Housing for the two-wheeled drive of a cart tug, 300 a year. Origin: ground under the swivel axis; y rearward.

- Fixed 25 mm axle across at z 75; wheels beyond x ±105 carry 265 N each. M4 keeper screws at y ±13, z 97.
- Two gearmotors, 90 mm square and 138 mm long, lie across at z 70: the right one at y −75, the left one at y 75. 40 mm pilot, four M8 at ±36.75. Each goes in from below and shifts 1.5 mm toward the axle and 4.5 mm away, to tension a chain, on sprockets at x 91 to 96, that pulls 410 N.
- On top: hinge ears, and a 36 mm cable entry at the centre. An 80 mm spindle foot at z 130 must stop sideways tilt at 2.9°.
- Chain guards and lids screw on with M4.
- A magnetic sensor hangs in front, x ±75, y −148 to −131, top at z 60; keep steel 30 mm above it. Its bracket takes M4 at x ±40, z 100. Its lead enters through a grommet in a 20 mm hole in the top, at x −48, y −98.

The motors set the size. At 138 mm long they fit across 144 mm, so the box is 152 mm wide in 4 mm S235. Lengthwise, a motor at full take-up reaches y −124.5, and the end walls' inner faces stand at 125.

It is laser cut and bent, open below. Each side has a slot from its lower edge up to z 90.5, through which the gearhead's pilot slides up, and four bolt slots with 6 mm of travel. That tensions the chain without a separate tensioner. The axle seats are reamed in line after bending, because the brake can't hold them true.

The top lies at z 128. The spindle's foot is 2 mm higher with a 40 mm radius, and 2/40 is 2.9°, so the top itself is the tilt stop. The end walls reach down only to z 90, which keeps the steel above the sensor 30 mm off. Behind it that isn't so: the long sides' front edges, at y −126, stand 5 mm from the sensor's ends. They can distort the field it reads there, so the sensor must be tried on the box before the series is cut. The long sides go down to z 23 and carry the guards' threads.

The model, in FreeCAD:

```python
"""Drive box. Open below. Each gearhead slides up an open slot, and along its bolt slots to tension the chain."""

import FreeCAD as App
import Part
from FreeCAD import Vector

heavy_t = 4
clearance = {3: 3.4, 4: 4.5, 5: 5.5, 6: 6.6, 8: 9, 10: 11}


def grid(xs, ys):
    return [(x, y) for x in xs for y in ys]


def corners(x, y):
    return grid((-x, x), (-y, y))


length = 1385
wheel_d = 150
axle_z = wheel_d / 2
box_x, box_y, box_top, box_foot = 76, 126, 128, 23
box_end, box_end_foot = 129, 90  # the end flanges stop 30 above the guide sensor
motor_y = -75
motor_z = 70
motor_bolts = corners(36.75, 36.75)
motor_pilot = 40
chain_slacken, chain_take_up = 1.5, 4.5  # takes up 2.6 % of stretch
axle_d = 25
axle_flat = 9
keeper_screws = grid((-13, 13), [13])
guard_screws = [(-16, 32), (30, 40)]
lid_screws = grid([58], (-95, -40))
guide_bracket_screws = grid((-40, 40), [100])
cable_hole = 36
gland_screws = [(24, -20), (-24, 20)]

X, Y, Z = Vector(1, 0, 0), Vector(0, 1, 0), Vector(0, 0, 1)


def folded(x, y, foot, top, t):
    """A sheet t thick, folded down at -x and x. It reaches from -y to y."""
    def block(x, top, radius):
        solid = Part.makeBox(2 * x, 2 * y, top - foot, Vector(-x, -y, foot))
        folds = [e for e in solid.Edges
                 if abs(e.CenterOfMass.z - top) < 0.01 and abs(e.CenterOfMass.y) < 0.01]
        return solid.makeFillet(radius, folds)

    return block(x, top, 2 * t).cut(block(x - t, top - t, t))


def span(xs, ys, zs, radius):
    """A block between two values each way, with its edges along x rounded."""
    (x0, x1), (y0, y1), (z0, z1) = xs, ys, zs
    block = Part.makeBox(x1 - x0, y1 - y0, z1 - z0, Vector(x0, y0, z0))
    edges = [e for e in block.Edges if abs(e.CenterOfMass.x - (x0 + x1) / 2) < 0.01]
    return block.makeFillet(radius, edges)


def holes(points, d, axis, depth=length):
    """Cylinders that reach depth to both sides of their points."""
    return [Part.makeCylinder(d / 2, 2 * depth, Vector(*p) - axis * depth, axis) for p in points]


box_lead, box_lead_d = (-48, -98), 20
keeper_holes = [(y, axle_z + axle_flat + z) for y, z in keeper_screws]

flat_x, flat_y, fold_z = box_x - 2 * heavy_t, box_y - 2 * heavy_t, box_top - 2 * heavy_t

sheet = folded(box_x, flat_y - 2, box_foot, box_top, heavy_t)
ends = folded(box_end, flat_x - 2, box_end_foot, box_top, heavy_t).rotated(Vector(), Z, 90)
wall = span((box_x - heavy_t, box_x), (-box_y, box_y), (box_foot, fold_z - 2), 2)

# the openings of the wall at +x
cut_x = (flat_x, box_x + heavy_t)
cut_t = cut_x[1] - cut_x[0]
openings = [span(
    cut_x,
    (motor_y - motor_pilot / 2 - chain_take_up - 0.5, motor_y + motor_pilot / 2 + chain_slacken + 0.5),
    (-50, motor_z + motor_pilot / 2 + 0.5),
    motor_pilot / 2,
)]
slot_r = clearance[8] / 2
for y, z in motor_bolts:
    y0, y1 = motor_y + y - chain_take_up, motor_y + y + chain_slacken
    z0 = motor_z + z
    slot = Part.makeBox(cut_t, y1 - y0, 2 * slot_r, Vector(cut_x[0], y0, z0 - slot_r))
    rounds = [Part.makeCylinder(slot_r, cut_t, Vector(cut_x[0], end, z0), X) for end in (y0, y1)]
    openings.append(slot.multiFuse(rounds).removeSplitter())
openings += holes([(box_x, y, z) for y, z in keeper_holes + guard_screws], 4, X, 2 * heavy_t)

# the wall at -x is the same wall, turned half round
walls = [wall, wall.rotated(Vector(), Z, 180)]
cuts = openings + [s.rotated(Vector(), Z, 180) for s in openings]

cuts += holes([(0, 0, axle_z)], axle_d, X)
cuts += holes([(0, 0, 0)], cable_hole, Z)
cuts += holes([(*box_lead, 0)], box_lead_d, Z)
cuts += holes([(x, y, box_top) for x, y in gland_screws], 4, Z, 2 * heavy_t)
cuts += holes([(side * x, side * y, box_top) for side in (-1, 1) for x, y in lid_screws], 4, Z, 2 * heavy_t)
cuts += holes([(x, -box_end, z) for x, z in guide_bracket_screws], 4, Y, 2 * heavy_t)

box = sheet.multiFuse([ends, *walls]).removeSplitter()
for s in cuts:
    box = box.cut(s)

result = box.removeSplitter()
Part.show(result)
```
